A rotor arm's lug must not be welded straight onto the slender ring tube of our drone frame. Design the piece that goes between them.

The ring tube is 22 mm in outside diameter with a 4 mm wall. The lug is a 10 mm plate hollowed to a 15 mm radius, centred 100 mm from the frame's corner, with its pin 30 mm from the tube's axis. It pushes with 577 N square to the tube and 227 N along it. The tube's bending grows toward the corner. On that side a brace meets the tube from below, and its near edge is 53 mm from the lug's centre. On the other side the tube is free for 90 mm.

Tube and lug are 6061. Rotor vibration never stops in flight. 480 a year.

Vibration makes a sudden step in stiffness dangerous, so the sleeve is thick under the lug and thin at its ends. It is turned from thick 6061-T6 tube and bored to 22.2 mm, which slides over the tube with 0.2 mm of play.

The middle is a plain land of 30 mm diameter, matching the lug's hollow. It is 24 mm long, which leaves 7 mm on each side of the 10 mm plate for the weld. From there both ends taper to 25 mm, a wall of 1.4 mm, where the sleeve is welded to the tube.

The two tapers differ. Toward the corner, where bending grows, the sleeve reaches 46 mm from the lug's centre and stops about 7 mm short of the brace, leaving room for both welds. Toward the middle of the tube 30 mm is enough.

The model, in CadQuery:

```python
"""Top sleeve."""

import cadquery as cq

TOP_D = 22
SLIP = 0.2  # play of a tube in a fitting that is welded to it
SLEEVE_D = 30
SLEEVE_END_D = 25
SLEEVE_LAND = 12
SLEEVE_IN = 30
SLEEVE_OUT = 46


def spin(profile):
    """Revolves (radius, height) points about Z."""
    return cq.Workplane("XZ").polyline(profile).close().revolve(360, (0, 0, 0), (0, 1, 0))


def top_sleeve_profile():
    a, b, c = (TOP_D + SLIP) / 2, SLEEVE_END_D / 2, SLEEVE_D / 2
    return [(a + 0.3, -SLEEVE_IN), (b, -SLEEVE_IN), (c, -SLEEVE_LAND), (c, SLEEVE_LAND), (b, SLEEVE_OUT), (a + 0.3, SLEEVE_OUT), (a, SLEEVE_OUT - 0.3),
            (a, 0.3 - SLEEVE_IN)]


result = spin(top_sleeve_profile())
```
